Six hundred of these pads a year go into robot elbows, two to each, where they cushion the joint if it overruns its travel. A pad sits on the side of a steel block, on a flat 33 mm wide stop head whose face is 20 mm across and 23 mm high, with one M4 thread 13 mm above the face's lower edge. A flat lug 24 mm thick then drives squarely into it with 163 J; at the end of normal travel the lug is still 19 mm from the steel, and it must be brought to rest over 10 mm without touching the screw.

Stopping 163 J over 10 mm means a peak of about 2 × 163 / 0.01 = 33 kN. On a pad of 20 × 20 mm, less the screw's hole, that is roughly 93 MPa, so soft rubber is out. I choose polyurethane (TPU) of 72 Shore D; the stroke under that load is still to be tested.

The thickness follows from the screw. A 2 mm floor under the head and the 4 mm head itself take 6 mm, and the 10 mm stroke comes on top: 16 mm. That leaves 3 mm to the lug in normal work.

One M4 screw sits in a 7.5 mm counterbore, 14 mm deep, and only holds the pad in place, since the blow presses it onto the block. The pad is sawn from bar, faced, milled round its four corners to a 2 mm radius, drilled and counterbored, which needs no mould.

The model, in build123d:

```python
"""J3 stop pad. It lies with z = 0 on the steel and z toward the lug. The origin is on the screw's axis, 13 mm above the lower edge of the
stop head's face, and x points up that face."""

import math
from typing import NamedTuple
from build123d import *

X = Vector(1, 0, 0)
Y = Vector(0, 1, 0)
CLEARANCE = {3: 3.4, 4: 4.5, 5: 5.5, 6: 6.6, 8: 9, 10: 11, 16: 18}  # ISO 273, medium, but for M16, which has 17.5 there
PITCH = {3: 0.5, 4: 0.7, 5: 0.8, 6: 1, 8: 1.25, 10: 1.5, 16: 2, 30: 1, 34: 1}
TAP_DRILL = {3: 2.5, 4: 3.3, 5: 4.2, 6: 5, 8: 6.8, 10: 8.5}
DRILL_CONE = math.radians(70)  # half the point of a drill


def face(origin, normal):
    """A plane that looks along normal. Its own x is X, or Y where it looks along X."""
    return Plane(origin, x_dir=Y if abs(normal.X) > 0.9 else X, z_dir=normal)


class Holes(NamedTuple):
    """A hole pattern that enters plane, which looks out of the metal. sink: a counterbore's diameter and height above plane.
    pointed: the drill's cone is a seat."""
    plane: Plane
    points: list
    d: float
    depth: float
    tapped: bool = False
    through: bool = True
    sink: tuple = ()
    screw: int = 0
    reamed: bool = False
    countersink: float = 0
    pointed: bool = False

    def taps(self, depth, gap=0, through=False):
        """The threads that these screws go into."""
        return Holes(self.plane.offset(-self.depth - gap), self.points, self.screw, depth, True, through, screw=self.screw)

    def within(self, place):
        """The same pattern in the frame of a piece that stands at place."""
        return self._replace(plane=Plane(Location(place).inverse() * self.plane.location))

    @property
    def seats(self):
        return [self.plane.location * Pos(*p) for p in self.points]

    @property
    def drilled(self):
        return self.depth + (3 * PITCH[self.d] if self.tapped and not self.through else 0)


def bolts(plane, points, m, grip, sink=()):
    return Holes(plane, points, CLEARANCE[m], grip, sink=sink, screw=m)


UPPER_ARM = 600
PAD_T, PAD_FLOOR = 16, 2
J3_Y = -114
J3_BLOCK = (65, 20, 50)
J3_BLOCK_FRONT = 20
J3_PAD = (20, 20, PAD_T)
J3_HEAD = J3_BLOCK[0] - 2 * PAD_T
J3_BLOCK_AT = face((J3_BLOCK_FRONT - J3_BLOCK[0] / 2, J3_Y + 2, UPPER_ARM - 95), Y)
J3_PADS_AT = [face(J3_BLOCK_AT.from_local_coords((side * J3_HEAD / 2, 0, J3_BLOCK[2] - J3_PAD[0] / 2)), X * side) for side in (1, -1)]
J3_PAD_BOLTS = [bolts(at.offset(PAD_FLOOR), [(0, 0)], 4, PAD_FLOOR, (7.5, PAD_T - PAD_FLOOR)) for at in J3_PADS_AT]


def turned(profile, plane=Plane.XY, mode=Mode.ADD):
    """Revolves (radius, z) points about the normal of plane."""
    section = Plane(plane.origin, x_dir=plane.x_dir, z_dir=-plane.y_dir)
    return revolve(Face(Wire.make_polygon([section.from_local_coords(p) for p in profile])), Axis(plane.origin, plane.z_dir), mode=mode)


def drill(h, over=1):
    """Cuts a hole pattern; threads are plain, at their major diameter."""
    r, end = h.d / 2, h.depth + (0.5 if h.through else 0)
    top = [(0, h.sink[1] + over), (h.sink[0] / 2, h.sink[1] + over), (h.sink[0] / 2, 0), (r, 0)] if h.sink else [(0, over), (r, over)]
    if h.countersink:
        top = [(0, over), (h.countersink / 2 + over, over), (r, r - h.countersink / 2)]
    pilot = [(TAP_DRILL[h.d] / 2, -end), (TAP_DRILL[h.d] / 2, -h.drilled), (0, -h.drilled)] if h.drilled > end else [(0, -end - h.pointed * r / math.tan(DRILL_CONE))]
    tool = turned([*top, (r, -end), *pilot], mode=Mode.PRIVATE)
    add([seat * tool for seat in h.seats], mode=Mode.SUBTRACT)


def outline(points, radius=0, plane=Plane.XY):
    """A polygon with round corners."""
    shape = Face(Wire.make_polygon(points))
    shape = shape if shape.normal_at().Z > 0 else Face(Wire.make_polygon(points[::-1]))
    return (shape.fillet_2d(radius, shape.vertices()) if radius else shape).moved(plane.location)


def oblong(w, h, radius=0, plane=Plane.XY, at=(0, 0)):
    return outline([(at[0] + i * w / 2, at[1] + j * h / 2) for i, j in ((-1, -1), (1, -1), (1, 1), (-1, 1))], radius, plane)


size = J3_PAD
patterns = [J3_PAD_BOLTS[0].within(J3_PADS_AT[0])]

with BuildPart() as piece:
    extrude(oblong(*size[:2], 2), size[2])
    for holes in patterns:
        drill(holes)

result = piece.part
```
